This deck parts an oven's cool intake space from its hot half and carries about 160 N. Coordinates are x from the centre, y toward the door and z from the worktop; its underside lies at z = 73, inside a base 520 wide.

- Base towers, screwed from below: (±150, −210/−30/150), (±194, −20), (±188, 166).
- 14 mm hood towers to clear: (±251, −85/55), (±126.5, −276.6).
- 80 mm fans, 71.5 hole square: (±65, −239); the base covers each outer rear corner.
- Jacket feet (±208, −165/−40/85); duct feet (±115, −252/−214); jacket spacers (±130, −180/120), (0, −30).
- Power board supports below: (±94, −134/−56), (−4, −134/−56); terminal block (±7, −190).
- Leads pass at (0, −255), (±146, −238) and in front; earth stud (−188, −224).
- Front plate's back: y = 179.2, lapping 3 mm below the deck's top. Control panel screws: (±138, z 58).
- Door supports on top: x = ±216 to ±229, y = −32 to 177.

So many units meet here that one flat sheet, pierced and blanked in a single stroke, is the surest way to keep their holes in place. I use 0.8 mm galvanised steel: it needs no paint in cool air, and tapping screws cut their own thread in it, through 2.6 mm pilots for the 3.5 mm size.

A flat sheet 512 mm wide would sag at its free front edge. I fold that edge down into an apron 33 mm deep. The apron also takes the control panel's screws, and the front plate laps it, so cooling air cannot turn back into the intake. Its lower corners are cut off at a slant.

Each fan blows through a 76 mm hole and has three screws, since a screw head under its outer rear corner would strike the base's wall. Notches 16 mm wide, open to the edge, let the hood's towers through. The three lead holes in the deck and the one in the apron are 20 mm, for rubber grommets.

The part in build123d (millimetres):

```python
"""Chassis. The deck between the fans' intake and their outlet; its apron stiffens the front edge, and carries the control panel and the front plate's lap."""

import math
from build123d import *

HALF_W = 260
REAR_Y = -300
REAR_R = 580
CORNER_R = 177
BRACKET_INSET = 9
BRACKET_YS, BRACKET_TURN = (-85, 55), 15  # along each side, and degrees round each rear corner
BASE_T = 3
BAND_Z = 70
TOWER_X = 150
TOWER_YS = (-210, -30, 150)
HINGE_TOWERS = ((194, -20), (188, 166))
TOWER_D = 14
ST29_PILOT = 2.2
ST35_CLEAR = 4
ST35_PILOT = 2.6
ST55_CLEAR = 6
M4_CLEAR = 4.5
CHASSIS_T, CHASSIS_Z, CHASSIS_INSET = 0.8, BAND_Z + BASE_T, 4.2
DECK_Z = CHASSIS_Z + CHASSIS_T
APRON_HALF = 146
APRON_Z = 41
APRON_END = (226, 63)
GROMMET_HOLE = 20
MAINS_PASS, SIGNAL_PASS, APRON_PASS_Z = (0, -255), (146, -238), 57
EARTH_STUD = (-188, -224)
JACKET_T = 0.4
FLOOR_SPACER_YS = (-180, 120)
MIDDLE_SPACER_Y = -30
WOOL = 20
LINER_T = 0.5
LINER_HALF = 180
FLANGE = 12
LEG_X = 130
PLATE_T = 0.8
PLATE_Y = 180
PLATE_BACK = PLATE_Y - PLATE_T
JACKET_IN = LINER_T + WOOL
JACKET_X = LINER_HALF + JACKET_IN + JACKET_T
JACKET_FOOT_YS = (-165, -40, 85)
FAN_BORE = 76
FAN_PITCH = 71.5
FAN_X = 65
FAN_Y = -239
DUCT_HALF = 108
DUCT_SCREW_YS = (-252, -214)
PANEL_Z = 58
PANEL_SCREW_X = 138
POWER_Y = -95
POWER_HOLES = ((-94, -39), (94, -39), (-94, 39), (94, 39), (4, -39), (4, 39))
SUPPORT_HOLE = 4
BLOCK_Y = -190
BLOCK_PITCH = 14
AFT = (0, -1, 0)


def level(z):
    """The level plane at z, with x and y as its sketch axes."""
    return Plane.XY.offset(z)


def across(y):
    """The upright plane at y, with x and z as its sketch axes."""
    return Plane.XZ.offset(-y)


def along(x):
    """The upright plane at x, with y and z as its sketch axes."""
    return Plane.YZ.offset(x)


def both(points):
    """Points with their mirror images in x."""
    return [(side * p[0], *p[1:]) for p in points for side in (1, -1)]


def strip(points, t, r=None):
    """The section of bent sheet: t thick to the left of the line through points, with inside radius r."""
    r = r or max(1, t)
    near = [Vector(p) for p in points]
    left = [Vector(a.Y - b.Y, b.X - a.X).normalized() for a, b in zip(near, near[1:])]
    mitres = [left[0], *((a + b) / (1 + a.dot(b)) for a, b in zip(left, left[1:])), left[-1]]
    far = [p + m * t for p, m in zip(near, mitres)]
    outer = [a.cross(b).Z > 0 for a, b in zip(left, left[1:])]
    with BuildSketch() as section:
        with BuildLine():
            FilletPolyline(*near, radius=[r + t * o for o in outer])
            FilletPolyline(*far, radius=[r + t * (not o) for o in outer])
            Line(near[0], far[0])
            Line(near[-1], far[-1])
        make_face()
    return section.sketch


def discs(points, d):
    """Round holes."""
    with BuildSketch() as holes:
        with Locations(*points):
            Circle(d / 2)
    return holes.sketch


def plan(inset, front, half=HALF_W, rear=REAR_Y, rear_r=REAR_R, corner_r=CORNER_R):
    """The outline from above: a long arc across the rear, two corner arcs and straight sides."""
    turn = math.asin((half - corner_r) / (rear_r - corner_r))
    side = (half - inset, rear + rear_r - (rear_r - corner_r) * math.cos(turn))
    x, y = (rear_r - inset) * math.sin(turn), rear + rear_r - (rear_r - inset) * math.cos(turn)
    with BuildSketch() as outline:
        with BuildLine():
            ThreePointArc((-x, y), (0, rear + inset), (x, y))
            RadiusArc((x, y), side, inset - corner_r)
            Polyline(side, (side[0], front), (-side[0], front), (-side[0], side[1]))
            RadiusArc((-side[0], side[1]), (-x, y), inset - corner_r)
        make_face()
    return outline.sketch


CORNER_AT = (HALF_W - CORNER_R, REAR_Y + REAR_R - math.sqrt((REAR_R - CORNER_R) ** 2 - (HALF_W - CORNER_R) ** 2))
HOOD_FIXINGS = [
    *(Rot(0, 0, 90 - side * 90) * Pos(HALF_W - BRACKET_INSET, side * y) for y in BRACKET_YS for side in (1, -1)),
    *(Pos(side * CORNER_AT[0], CORNER_AT[1]) * Rot(0, 0, side * BRACKET_TURN - 90) * Pos(CORNER_R - BRACKET_INSET, 0) for side in (1, -1)),
]
TOWERS = both([*((TOWER_X, y) for y in TOWER_YS), *HINGE_TOWERS])  # the hinge towers stand beside both ends of each door support
SUPPORTS = [(-x, POWER_Y + y) for x, y in POWER_HOLES]
BLOCK_SCREWS = both([(BLOCK_PITCH / 2, BLOCK_Y)])
FLOOR_SPACERS = [*both([(LEG_X, y) for y in FLOOR_SPACER_YS]), (0, MIDDLE_SPACER_Y)]
FANS = both([(FAN_X, FAN_Y)])
FAN_SCREWS = [(x + i * FAN_PITCH / 2, y + j * FAN_PITCH / 2) for x, y in FANS for i in (1, -1) for j in (1, -1) if j > 0 or i * x < 0]  # the fourth corner lies over the base's wall
JACKET_FEET = both([(JACKET_X + FLANGE / 2 + 1, y) for y in JACKET_FOOT_YS])
DUCT_FEET = both([(DUCT_HALF + FLANGE / 2 + 1, y) for y in DUCT_SCREW_YS])

t, front = CHASSIS_T, PLATE_BACK - 1 - CHASSIS_T
with BuildPart() as chassis:
    with BuildSketch(level(CHASSIS_Z)) as deck:
        add(plan(CHASSIS_INSET, front))
        fillet(deck.vertices().group_by(Axis.Y)[-1], 3)
        with Locations(*[place * Pos(BRACKET_INSET / 2, 0) for place in HOOD_FIXINGS]):
            SlotCenterToCenter(BRACKET_INSET, TOWER_D + 2, mode=Mode.SUBTRACT)
        fillet([v for v in deck.vertices() if any(TOWER_D / 2 + 1.5 < (Vector(v) - place.position).length < TOWER_D for place in HOOD_FIXINGS)], 1)
    extrude(amount=t)
    extrude(along(0) * strip([(PLATE_BACK, APRON_Z), (PLATE_BACK, DECK_Z), (front - 5, DECK_Z)], t), amount=APRON_END[0], both=True)
    with BuildSketch(across(PLATE_BACK)):
        Polygon((APRON_HALF, APRON_Z), (APRON_END[0], APRON_Z), APRON_END, align=None)
        mirror(about=Plane.YZ)
    extrude(amount=t, both=True, mode=Mode.SUBTRACT)
    fillet([e for e in chassis.edges().filter_by(Axis.Y) if e.center().Z < APRON_END[1] + 1], 3)
    for points, d in (
        (FANS, FAN_BORE),
        (FAN_SCREWS, ST55_CLEAR),
        ([MAINS_PASS, *both([SIGNAL_PASS])], GROMMET_HOLE),
        (TOWERS + JACKET_FEET + DUCT_FEET, ST35_PILOT),
        ([EARTH_STUD], M4_CLEAR),
        (FLOOR_SPACERS, ST35_CLEAR),
        (SUPPORTS, SUPPORT_HOLE),
        (BLOCK_SCREWS, ST29_PILOT),
    ):
        extrude(level(CHASSIS_Z) * discs(points, d), amount=t, mode=Mode.SUBTRACT)
    for points, d in ((both([(PANEL_SCREW_X, PANEL_Z)]), ST35_CLEAR), ([(0, APRON_PASS_Z)], GROMMET_HOLE)):
        extrude(across(PLATE_BACK) * discs(points, d), amount=t, dir=AFT, mode=Mode.SUBTRACT)

result = chassis.part
```
